When an inspection cart parks, a screw jack presses down on each end of its swinging axle, and this part is the landing for the jack's 32 mm round foot, under up to 4.1 kN. It is welded between two upright steel cheeks whose inner faces are 114 mm apart, and against an end plate; the foot's centre lies midway between the cheeks and 45 mm from the end plate's face. Its top is flush with the cheeks' upper edges, and a wheel drive 100 mm in diameter runs below, with its axis 63 mm under that top; 50 are needed a year.

Only 13 mm lie between the cheeks' top edge and the drive. A plate 10 mm thick leaves 3 mm of air.

Taken as a plain beam across the cheeks, the worst load bends it with 4100 × 114/4 = 117 000 N mm. Over a section of 65 × 10²/6 = 1083 mm³ that is 108 MPa, less than half of what S235 yields at, and the welded edges lower it further.

The width of 114 mm fills the gap between the cheeks. The length of 65 mm follows from the foot, whose far edge lies 45 + 16 = 61 mm from the end plate. The rectangle is laser-cut without holes, welded along three sides, and coated with the axle.

The part in FreeCAD (millimetres):

```python
"""Axle pad. Lies between the cheeks, over a wheel drive, and takes a lock's ram."""

import FreeCAD as App
import Part
from FreeCAD import Vector

AXLE_HALF = 67
AXLE_T = 10
AXLE_LOCK_PAD = 65

pad = Part.makeBox(
    AXLE_LOCK_PAD,
    2 * (AXLE_HALF - AXLE_T),
    AXLE_T,
    Vector(-AXLE_LOCK_PAD, AXLE_T - AXLE_HALF, -AXLE_T),
)

result = pad
Part.show(result)
```
